This part carries a glass code disc on the rear end of a motor shaft. Distances run back from the shaft's end face.
- Shaft stub: 8.02 mm diameter, 6.5 mm long, steel, with an M3 thread in its end.
- Disc: 28 mm across, 10 mm bore, 1 mm thick, glued on; its front face is to lie 2 mm behind the stub's end. Before the glue sets it must be free to shift 0.1 mm each way.
- The disc's distance must be adjustable at assembly, by shims of 0.1 to 1 mm (8 mm outside).
- In front of the disc, fixed parts stand round it from 7.5 mm radius outwards. Behind the disc, a 7 mm hole in a board leaves room for a screw head.
- 5000 rpm, up to 95 °C, 30,000 a year.

The disc's seat must run true to the bore, which calls for a turned part; aluminium 6061 cuts fast and is light. Its 8 mm bore is 0.02 mm tight on the stub. At 95 °C aluminium gains 8 x 0.000012 x 75 = 0.007 mm on steel, so the fit stays tight, and an M3 screw through a 3.4 mm hole holds it endways.

The bore's floor is 1.5 mm in front of the disc's seat. With a 0.5 mm shim on the stub's end, that puts the disc at 2 mm, and other shims move it either way.

The body is 12 mm across, with a 2 mm wall. A 14 mm flange gives the glue a ring 2 mm wide under the disc and stays within the fixed parts' 7.5 mm radius. The step inside the disc is 9.8 mm, which gives the 0.1 mm of float each way.

The part in FreeCAD (millimetres):

```python
"""Encoder hub. z runs forward along the shaft, whose rear end face lies at z = -104.5."""

import FreeCAD as App
import Part
from FreeCAD import Vector

LEAD_IN = 0.4
STUB_D = 8
STUB_END = -104.5
HUB_D, HUB_FRONT, HUB_FLANGE_D, HUB_FLANGE_T, HUB_HOLE = 12, -98.5, 14, 1.5, 3.4
SHIM_T = 0.5
HUB_FLOOR = STUB_END - SHIM_T
DISC_BORE = 10
DISC_T = 1
DISC_Z = -106.5
DISC_FLOAT = 0.1


def half_section(*points):
    """A profile of (radius, z) points, to revolve about z."""
    profile = [Vector(r, 0, z) for r, z in points]
    return Part.Face(Part.makePolygon(profile + profile[:1]))


def hub_profile():
    """(radius, z) from the hub's mouth over its flange to the step round which the disc is centred."""
    body, flange, step, c = HUB_D / 2, HUB_FLANGE_D / 2, DISC_BORE / 2 - DISC_FLOAT, 0.3
    return [(body - c, HUB_FRONT), (body, HUB_FRONT - c), (body, DISC_Z + HUB_FLANGE_T), (flange, DISC_Z + HUB_FLANGE_T), (flange, DISC_Z),
            (step, DISC_Z), (step, DISC_Z - DISC_T + c), (step - c, DISC_Z - DISC_T)]


hub = half_section(*hub_profile(), (HUB_HOLE / 2, DISC_Z - DISC_T), (HUB_HOLE / 2, HUB_FLOOR), (STUB_D / 2, HUB_FLOOR),
                   (STUB_D / 2, HUB_FRONT - LEAD_IN), (STUB_D / 2 + LEAD_IN, HUB_FRONT)).revolve(Vector(0, 0, 0), Vector(0, 0, 1), 360)

result = hub
Part.show(result)
```
